Needed: 120,000 a year of the insulation for one wound tooth of a servo motor's stator. Radii count from the motor's axis, heights from the ends of the steel stack.
- Stack: 58.1 mm long; tooth 6.8 mm wide between its shoe at radius 23.5 mm and the yoke at 33 mm.
- Coil: 39 turns of 0.65 mm enamelled wire, machine wound under tension, on a bus of up to 640 V.
- Paper: 0.18 mm aramid, stuck on the outer cheek on both sides of the tooth before winding, then folded over the coil's flanks. It parts the coil from its neighbours and from the yoke's edge. Resin later fills the stator.
- Rear end: two 1.2 mm terminals at radius 34.2 mm, 15° apart, anchored 3.2 mm deep, their seat 5 mm above the stack. A circuit board must rest 7.5 mm above the stack.
- Front end: the housing has stops about 10 mm wide midway between some teeth, which touch the stack outside radius 35 mm. The insulators must set the stator's angle on them.
- Winding at up to 140 °C; terminals are soldered in place.

The terminals are soldered while they sit in the plastic, and the coil then runs at 140 °C, so the material is PPS-GF40. It is moulded straight over the stack and both terminals, which leaves no gap between plastic and steel and nothing to assemble.

The sleeve is 1 mm thick on the tooth's flanks and 1.4 mm over its ends, where rounded corners spare the enamel. Two cheeks hold the coil between radii of 24.5 and 31.9 mm. The inner one is 11.6 mm wide and the outer 16.9 mm, to follow the widening slot, and both stand 5 mm out of the stack. The outer cheek ends 0.4 mm short of the yoke's edge on each side. By itself it would leave only about 1.2 mm from the coil to bare steel, so the coil must never run without its paper and resin.

Behind, the outer cheek thickens into a boss round the terminals. A post 2.5 mm high on it carries the board at 7.5 mm. In front, a nose 8.8 mm wide reaches out to radius 37 mm. The noses on either side of a stop straddle it, and their narrowed tips guide the stator in.

The part in CadQuery (millimetres):

```python
"""Tooth insulator."""

import math
import cadquery as cq

FLANGE = 84
HALF = FLANGE / 2
CORE_DRAFT = 2
STATOR_BORE = 44
SHEET = 0.35
SHEETS = 166
TEETH = 12
STACK_L, SECTOR = SHEET * SHEETS, 360 / TEETH
TOOTH_W, SHOE_W, SHOE_TIP, SHOE_ROOT, YOKE_IN = 6.8, 9.6, 22.4, 23.5, 33
LINER_T, LINER_END, CHEEK_H, CHEEK_DRAFT = 1, 1.4, 5, 0.15
INNER_CHEEK_W, OUTER_CHEEK_W, OUTER_CHEEK = 11.6, 16.9, 31.9
NOSE_W, NOSE_TIP_W, NOSE_T, NOSE_TO = 8.8, 6.4, 2.5, 37  # the noses straddle the housing's stops and clock the stator to 0.4 degrees
COIL_FROM = 24.5
PIN_D = 1.2
PIN_R = 34.2
PIN_SUNK = 3.2
PIN_BOSS_D = 3.4
POST_D = 2.4
POST_H = 2.5
PIN_STEP = SECTOR / 2


def polar(radius, degrees):
    return radius * math.cos(math.radians(degrees)), radius * math.sin(math.radians(degrees))


def segment():
    half = [(STATOR_BORE / 2, SHOE_W / 2), (SHOE_TIP, SHOE_W / 2), (SHOE_ROOT, TOOTH_W / 2), (YOKE_IN, TOOTH_W / 2), (YOKE_IN, HALF), (HALF, HALF)]
    return (
        cq.Workplane("XY")
        .polyline(half + [(u, -v) for u, v in half[::-1]])
        .close()
        .extrude(STACK_L)
        .edges("|Z")
        .filter(lambda e: abs(e.Center().x - SHOE_ROOT) < 0.01)
        .fillet(0.5)
        .edges("|Z")
        .filter(lambda e: abs(e.Center().x - SHOE_TIP) < 0.01
                or (abs(e.Center().x - YOKE_IN) < 0.01 and abs(e.Center().y) < TOOTH_W))
        .fillet(0.3)
    )


PIN_PLACES = [polar(PIN_R, side * PIN_STEP / 2) for side in (-1, 1)]


def insulator_skin():
    """A sleeve round the tooth and a cheek on each side of the coil; a nose in front; behind, a boss for the terminals with a post for the board."""
    inner, outer, top = INNER_CHEEK_W / 2, OUTER_CHEEK_W / 2, STACK_L + CHEEK_H

    def cheek(half):
        return (
            cq.Workplane("XY", origin=(0, 0, -CHEEK_H))
            .polyline(half + [(u, -v) for u, v in half[2:0:-1]])
            .close()
            .extrude(top + CHEEK_H)
        )

    inner_cheek = cheek([(SHOE_TIP, 0), (SHOE_TIP + 0.1, inner), (COIL_FROM - 0.1, inner), (COIL_FROM, 0)])
    outer_cheek = cheek([(OUTER_CHEEK, 0), (OUTER_CHEEK + CHEEK_DRAFT, outer), (YOKE_IN + 0.3, outer), (YOKE_IN + 0.45, 0)])

    u, v = PIN_PLACES[1]
    back, side = u + PIN_BOSS_D / 2, v + PIN_BOSS_D / 2
    boss = (
        cq.Workplane("XY", origin=(0, 0, STACK_L))
        .polyline([(YOKE_IN, -side), (back, -side), (back + 0.1, 0), (back, side), (YOKE_IN, side)])
        .close()
        .extrude(CHEEK_H)
        .edges("|Z")
        .filter(lambda e: abs(e.Center().x - back) < 0.01)
        .fillet(1.2)
    )

    roof = [(side, top), (outer + 1, top - 0.3), (outer + 1, 0.3 - CHEEK_H)]
    envelope = (
        cq.Workplane("YZ")
        .polyline([*roof, (0, -CHEEK_H), *[(-y, z) for y, z in roof[::-1]]])
        .close()
        .extrude(HALF)
    )

    sleeve = (
        cq.Workplane("YZ", origin=(SHOE_ROOT, 0, STACK_L / 2))
        .rect(TOOTH_W + 2 * LINER_T, STACK_L + 2 * LINER_END)
        .extrude(YOKE_IN - SHOE_ROOT)
        .edges("|X")
        .fillet(LINER_END)
    )

    nose = [(0, 0.2 - CHEEK_H), (NOSE_TIP_W / 2, 0.3 - CHEEK_H), (NOSE_W / 2, NOSE_T - CHEEK_H - 0.5), (NOSE_W / 2, NOSE_T - CHEEK_H), (0, NOSE_T - CHEEK_H + 0.1)]
    nose_plan = (
        cq.Workplane("XY")
        .polyline([(YOKE_IN, -NOSE_W), (NOSE_TO - 0.1, -NOSE_W), (NOSE_TO + 0.1, 0), (NOSE_TO - 0.1, NOSE_W), (YOKE_IN, NOSE_W)])
        .close()
        .extrude(-CHEEK_H)
    )
    noses = (
        cq.Workplane("YZ")
        .polyline(nose + [(-y, z) for y, z in nose[-2:0:-1]])
        .close()
        .extrude(HALF)
        .intersect(nose_plan)
    )

    post = (
        cq.Workplane("XY", origin=(u, 0, top))
        .circle(POST_D / 2)
        .extrude(POST_H, taper=CORE_DRAFT)
    )

    return (
        outer_cheek.union(boss)
        .union(inner_cheek)
        .intersect(envelope)
        .union(sleeve)
        .union(noses)
        .union(post)
    )


pin_holes = (
    cq.Workplane("XY", origin=(0, 0, STACK_L + CHEEK_H))
    .pushPoints(PIN_PLACES)
    .circle(PIN_D / 2)
    .extrude(-PIN_SUNK)
)

result = insulator_skin().cut(segment()).cut(pin_holes)
```
